- Holds a spray nozzle below a drone's arm and shields the nozzle's hose. Heights are from the rod's top end.
- Top: a soft rubber socket of 13.6 mm bore grips the first 20 mm, and has a step for the end to stand on. From 5 mm above the rod, the rubber has an open window, 9 mm wide and 22 mm high, where the hose enters.
- Bottom: the nozzle body's socket, 13.9 mm bore, takes the last 12 mm. Its seat is 130 mm below the top.
- Inside, the nozzle's hose collet, 11 mm across, stands up 17 mm from that seat. A 6 mm hose runs the full length.
- Knocks: allow 20 N sideways at the nozzle's tip, 181 mm below the top.
- Pesticide inside and out, with daily rinsing.
- Needed: 8,000 a year. It hangs on the craft's arms, so keep it light.

Both sockets suit a 14 mm tube, and the collet needs more than 11 mm inside. A standard drawn tube of 14 x 1 mm has a 12 mm bore, which clears the collet by 0.5 mm all round. A 1.5 mm wall would touch it.

The knock bends the rod most where it leaves the rubber: 20 N x 161 mm = 3.2 N m. The section has 124 mm³, so the stress is 26 MPa. Aluminium 6061-T6 takes that easily and is light.

So the rod is a length of 130 mm with one drain hole, sawn, drilled and tumbled. Tumbling takes the burrs off both ends and the hole, which would otherwise cut the rubber at the top and the hose inside. Anodising guards it against the spray. Fixing it takes no holes, since both ends are gripped from outside.

Spray and rinse water get in by the rubber's window, and the nozzle body shuts the bottom, so up to 10 ml would stand inside a plain tube. A 4 mm hole through one wall, 115 mm below the top, lets it out. That is just above the nozzle's socket, and leaves little more than the 0.3 ml in the gap round the collet. The knock bends the rod there with only 11 MPa, so the hole does no harm.

The part in FreeCAD (millimetres):

```python
"""Drop rod. z = 0 is the arm's axis, 64 mm above the rod's top end."""

import FreeCAD as App
import Part
from FreeCAD import Vector

ROD_D, ROD_WALL, ROD_TOP, ROD_END = 14, 1, -64, -194
DRAIN_D, DRAIN_Z = 4, ROD_TOP - 115  # just above the nozzle's socket

outer = ROD_D
inner = ROD_D - 2 * ROD_WALL
z0 = ROD_END
z1 = ROD_TOP

tube = Part.makeCylinder(outer / 2, z1 - z0, Vector(0, 0, z0))
tube = tube.cut(Part.makeCylinder(inner / 2, z1 - z0, Vector(0, 0, z0)))
tube = tube.cut(Part.makeCylinder(DRAIN_D / 2, outer, Vector(0, 0, DRAIN_Z), Vector(1, 0, 0)))  # drain, through one wall

result = tube
Part.show(result)
```
